A worm gear motor lifts the mops of a floor robot by a cam on its shaft, and needs a mount on the chassis. Take the motor's front face and shaft axis as datum; the chassis plate lies 32 mm below the axis. The motor's gearbox is 58 × 40 mm, reaching from 18 on one side of the axis to 40 on the other, and 35 deep behind its face. Its four M4 threads are at 12 on the short side and 30 on the long, 13 above and below. The 8 mm shaft points forward; the cam begins 15 ahead and is pressed down with 130 N at 19 ahead. Tapped M4 holes in the chassis lie 17 behind the face, at 14 on the short side and 34 on the long. The motor can give 7 N m. Annual need is 3,000.

The mount is an angle of 4 mm S235, laser-cut, bent once and powder-coated. The upright is 68 mm wide and lies between motor and cam, 11 mm clear of the cam. It has four 4.5 mm holes for the motor and a 14 mm hole for the shaft.

The foot turns backward under the motor, where the chassis has its threads. It is screwed down before the motor goes on, because the motor then hides the screws.

The cam load tries to tip the bracket forward over the start of the foot's flat, 4 mm behind the motor's face. The load acts 23 mm ahead of that line and the screws 13 mm behind it, so they hold 130 × 23 / 13 = 230 N, or 115 N each. The upright bends with about 2.2 N m, which gives less than 20 MPa. The motor's 7 N m tips the bracket sideways over its edge, 58 mm from the far screw, and adds 7 / 0.058 = 121 N there.

The part in CadQuery (millimetres):

```python
"""Lift bracket, drawn in the robot's place: the motor's front face lies at y = 137, the shaft's axis at x = 0, z = 191.
Forward is -y, up is z, and the gearbox's long side points to +x."""

import cadquery as cq

SHEET, BEND_R = 4, 4  # the steel frame; an M4 thread in it is one diameter long
CLEAR = {3: 3.4, 4: 4.5, 5: 5.5, 6: 6.6}  # clearance holes; a tapped hole has its thread's size

CHASSIS_Z = 155  # underside of the chassis plate
CHASSIS_TOP = CHASSIS_Z + SHEET
CAM_Z = 191
LIFT_FACE = 137
LIFT_FEET, LIFT_SCREWS = [(-14, 154), (34, 154)], [(x, CAM_Z + z) for x in (-12, 30) for z in (-13, 13)]

start = CHASSIS_TOP + SHEET + BEND_R
back = LIFT_FACE + 26
top = CAM_Z + 22

# the bent sheet, drawn from the side
bracket = (
    cq.Workplane("YZ", origin=(-24, 0, 0))
    .moveTo(LIFT_FACE - SHEET, top)
    .lineTo(LIFT_FACE - SHEET, start)
    .tangentArcPoint((LIFT_FACE + BEND_R, CHASSIS_TOP), relative=False)
    .lineTo(back, CHASSIS_TOP)
    .lineTo(back, CHASSIS_TOP + SHEET)
    .lineTo(LIFT_FACE + BEND_R, CHASSIS_TOP + SHEET)
    .tangentArcPoint((LIFT_FACE, start), relative=False)
    .lineTo(LIFT_FACE, top)
    .close()
    .extrude(24 + 44)
    .edges("(|Y and >Z) or (|Z and >Y)")
    .fillet(4)
)

feet = (
    cq.Workplane("XY", origin=(0, 0, CHASSIS_TOP))
    .pushPoints(LIFT_FEET)
    .circle(CLEAR[4] / 2)
    .extrude(SHEET)
)
screws = (
    cq.Workplane("XZ", origin=(0, LIFT_FACE, 0))
    .pushPoints(LIFT_SCREWS)
    .circle(CLEAR[4] / 2)
    .extrude(SHEET)
)
shaft = cq.Workplane("XZ", origin=(0, LIFT_FACE, CAM_Z)).circle(14 / 2).extrude(SHEET)

result = bracket.cut(feet).cut(screws).cut(shaft)
```
